- Four posts on a shaker's deck each hold the bearings of a small crank, which keeps the orbiting tray from twisting. 8,000 a year.
- Datum: deck surface z = 0, on the post's axis.
- The deck has an M5 thread, 2.9 mm long, ending at z = -3.2. An M5 locknut, 4.7 mm high, lies on the deck.
- Two ball bearings, 3 x 7 x 3 mm, sit one on the other from z = 14.5 to 20.5. Only their outer rings may be touched. They are bonded in.
- The crank's web, 9.5 mm across, turns above them from z = 20.8.
- Height is set from above before the bearings go in, by up to 1 mm either way, and must hold while the locknut is tightened.
- Load: up to 7 N sideways at z = 24.7, partly turning 20 times a second.
- Spilled reagents, water and 70% ethanol reach it.
- The housing's edge is 9 mm from the axis.

A round part with a thread and a bearing seat on one axis is turned from bar. Stainless 303 cuts freely and withstands the spills.

The M5 thread is both fixing and height adjustment. It is 14.5 mm long, which leaves 3.8 mm between locknut and head and 2.8 mm of thread below the deck's nut.

The thread is the weakest section. With 7 N at 20 mm above the locknut, the moment is 140 N mm; on a 4.0 mm core that gives 140 / 6.3 = 22 MPa, low even for a load that turns.

The head is 9.5 mm across, the same as the crank's web that roofs it, and leaves 1.2 mm of wall round the bearings. The seat is 7.03 mm, so 0.03 mm remains for retaining compound. A 5.8 mm recess below it leaves a ledge under the outer ring only.

Under the seat is a 2.5 mm hexagon for the key. It is broached in a 2.55 mm hole, so only the corners are cut. The hole ends 1.5 mm above the thread, whose core stays solid.

The model, in build123d:

```python
"""Post. Its top is z = 0; M5 below the head."""

from build123d import *

DOWN = (Align.CENTER, Align.CENTER, Align.MAX)
POST_D = 5
POST_L = 26.5
HEAD_D = 9.5
HEAD_L = 12
HEAD_R = 0.8
IDLER_D = 7
IDLER_H = 3
OUTER_SHOULDER = 5.8
IDLER_SEAT = IDLER_D + 0.03
SOCKET_AF, SOCKET_DRILL, SOCKET_DEPTH = 2.5, 2.55, 9.5  # a hexagon key sets the height and holds the post against its locknut

with BuildPart() as post:
    Cylinder(HEAD_D / 2, HEAD_L, align=DOWN)
    fillet(post.edges().group_by(Axis.Z)[0], HEAD_R)
    Cylinder(POST_D / 2, POST_L, align=DOWN)
    chamfer(post.edges().group_by(Axis.Z)[0], 0.5)
    CounterBoreHole(OUTER_SHOULDER / 2, IDLER_SEAT / 2, 2 * IDLER_H, 2 * IDLER_H + 0.5)
    chamfer(post.edges().group_by(Axis.Z)[-1], 0.2)
    Hole(SOCKET_DRILL / 2, SOCKET_DEPTH + 1)
    with BuildSketch():
        RegularPolygon(SOCKET_AF / 2, 6, major_radius=False)
    extrude(amount=-SOCKET_DEPTH, mode=Mode.SUBTRACT)

result = post.part
```
